The carton clamp's two jaws slide on rails under a flat frame, which is yours to design. Origin: middle of the frame; x is the jaws' travel.

- Two rails, 400 mm long and 15 wide, lie underneath at y = ±115, with M4 screws every 60 mm from the middle.
- A box 152 mm wide in x and 230 long sits on top, with M8 threads at (±54, ±85) and (25, ±85). Two M5 screws pass up at (-18, ±72).
- A linkage turns on a pivot screw with an M12 thread at the origin.
- An M12 sensor looks down at (-87, 70).

When the jaws grip, each carriage loads its rail with 2 kN, at x = ±52 one way and at ±122 the other. Keep it light, as it counts against the arm's load. Indoors. 400 a year.

Flat on both sides, with many holes: this is a plate. I laser-cut it from 12.7 mm aluminium 6061-T6, 400 mm long to back the rails fully and 280 wide.

The outer carriages bend it where it leaves the box above. There, 4 kN x 46 mm = 184 N m on the full width gives 24 MPa. So I can cut a window of 75 x 170 mm on each side, between the rails. The strips that remain are 55 mm wide each and see about the same stress, and the frame loses 0.9 kg.

The thickness also gives the rails' M4 screws and the M12 pivot a thread in the plate itself, so neither needs a nut. Rail and frame holes are drilled and tapped in a jig, so that they match. The jig alone doesn't make the two rails parallel, as their own 4.5 mm holes leave each M4 screw 0.25 mm of play all round. So one rail is screwed down first, and the other is set parallel to it with a dial gauge, within the few hundredths that the carriages allow, before its screws are tightened.

The part in CadQuery (millimetres):

```python
"""Gripper frame. z = 0 is its underside, where the rails lie; the box stands on the upper face."""

import cadquery as cq

CLEARANCE = {3: 3.4, 4: 4.5, 5: 5.5, 6: 6.6, 8: 9, 10: 11, 12: 13.5, 16: 17.5, 20: 22}


def grid(xs, ys):
    return [(x, y) for x in xs for y in ys]


def both(v):
    return -v, v


CENTRE = [(0, 0)]

PLATE_T = 12.7
FRAME_SCREWS_AT = grid(both(54), (-85, 85)) + grid([25], both(85))
VALVE_SCREWS_AT = grid([-18], both(72))
RAIL_Y = 115
RAIL_PITCH = 60
RAIL_SCREWS_AT = grid([RAIL_PITCH * k for k in range(-3, 4)], both(RAIL_Y))
SENSOR_AT = (-87, 70)

windows = (
    cq.Workplane("XY")
    .pushPoints([(-142.5, 0), (142.5, 0)])
    .box(75, 170, PLATE_T, centered=(True, True, False))
    .edges("|Z")
    .fillet(15)
)

result = (
    cq.Workplane("XY")
    .box(400, 280, PLATE_T, centered=(True, True, False))
    .edges("|Z")
    .fillet(10)
    .cut(windows)
    .faces(">Z")
    .workplane(origin=(0, 0, PLATE_T))
    .pushPoints(FRAME_SCREWS_AT)
    .hole(CLEARANCE[8])
    .pushPoints(VALVE_SCREWS_AT)
    .hole(CLEARANCE[5])
    .pushPoints(RAIL_SCREWS_AT)
    .hole(4)
    .pushPoints(CENTRE)
    .hole(12)
    .pushPoints([SENSOR_AT])
    .hole(12.5)
)
```
